Two cooling bars on top of a hot pump casing share one water line at 4 bar, and this part is that line. From the corner of the first elbow, which looks up, the bars' upward-open grooves, 8.1 mm wide, run along x from −248 to −42 at z = 128, one at y = −16 and one at y = −168; the second elbow's corner is at (−50, −202, 92) and looks along +x, both elbows stop an 8 mm tube 10 from the corner and need 24 straight, and a clip holds the line at (0, 0, 75). Keep below a plate at z = 138 and clear of a 50 mm pipe at (−80, −92) and hexagon posts, 10 across flats, at (−264, −59) and (−264, −125); 1,000 pumps a year each take one.

The line has to drop into two open grooves from above, so everything between the bars lies flat at z = 128, as one wide U. Its top is then at 132, 6 under the plate.

It is bent from annealed 304 tube, 8 x 1, with every bend at 16, two diameters. A single tube saves the joints that separate tubes would need over the casing.

- **Riser:** it goes straight up from the first elbow, through the clip, and swings over to the rear groove by way of (−36, −16).
- **Cross run at x = −282:** this passes outside the posts with 8.2 to spare at their corners, and the bends start beyond the grooves' ends.
- **Front run:** it carries on to x = 0 before it drops to y = −202, z = 92 and turns back. The last leg of 50 then holds the bend, 24 of straight tube and the fitting's 10.

The model, in CadQuery:

```python
"""Top cooler tube."""

import math
import cadquery as cq

PUMP_Y = 10
PUMP_Z = 132
CASING_H = 56
WATER_D = 8
TUBE_WALL = 1
TUBE_STOP = 10  # from a fitting's corner, or a straight one's port face, to the tube's end
COOLER_T = 12
COOLER_TUBE_Y = 76
TOP_TUBE_Z = PUMP_Z + CASING_H + COOLER_T - WATER_D / 2
UNION_Y = 92
JACKET_PORT = 28
REAR_Y = PUMP_Y + UNION_Y
RISER_X, RISER_Z, TOP_RUN, SERPENT_JOINT = 150, 68, (114, -132), (100, -100, PUMP_Z + JACKET_PORT)
TOP_LINE = [(RISER_X, REAR_Y, RISER_Z)] + [(x, y, TOP_TUBE_Z) for x, y in (
    (RISER_X, REAR_Y), *[(x, PUMP_Y + COOLER_TUBE_Y) for x in TOP_RUN], *[(x, PUMP_Y - COOLER_TUBE_Y) for x in (TOP_RUN[1], RISER_X)])
] + [(RISER_X, *SERPENT_JOINT[1:]), SERPENT_JOINT]


def heading(line):
    """The way in which a line leaves its first fitting."""
    return (cq.Vector(line[1]) - cq.Vector(line[0])).normalized()


def centre_line(line, radius, origin):
    """A line's path from tube stop to tube stop, with its corners bent."""
    points = [cq.Vector(p) - cq.Vector(origin) for p in line]
    points[0] += heading(line) * TUBE_STOP
    points[-1] += heading(line[::-1]) * TUBE_STOP
    edges = []
    last = points[0]
    for before, corner, after in zip(points, points[1:], points[2:]):
        come, go = (corner - before).normalized(), (after - corner).normalized()
        lead = radius * math.tan(come.getAngle(go) / 2)
        bend = corner - come * lead
        edges.append(cq.Edge.makeLine(last, bend))
        last = corner + go * lead
        edges.append(cq.Edge.makeTangentArc(bend, come, last))
    edges.append(cq.Edge.makeLine(last, points[-1]))
    return cq.Wire.assembleEdges(edges)


line = TOP_LINE
d = WATER_D
radius = 2 * WATER_D
wall = TUBE_WALL

path = centre_line(line, radius, line[0])
result = (
    cq.Workplane("XY", origin=(0, 0, TUBE_STOP))
    .circle(d / 2)
    .circle(d / 2 - wall)
    .sweep(path)
)
```
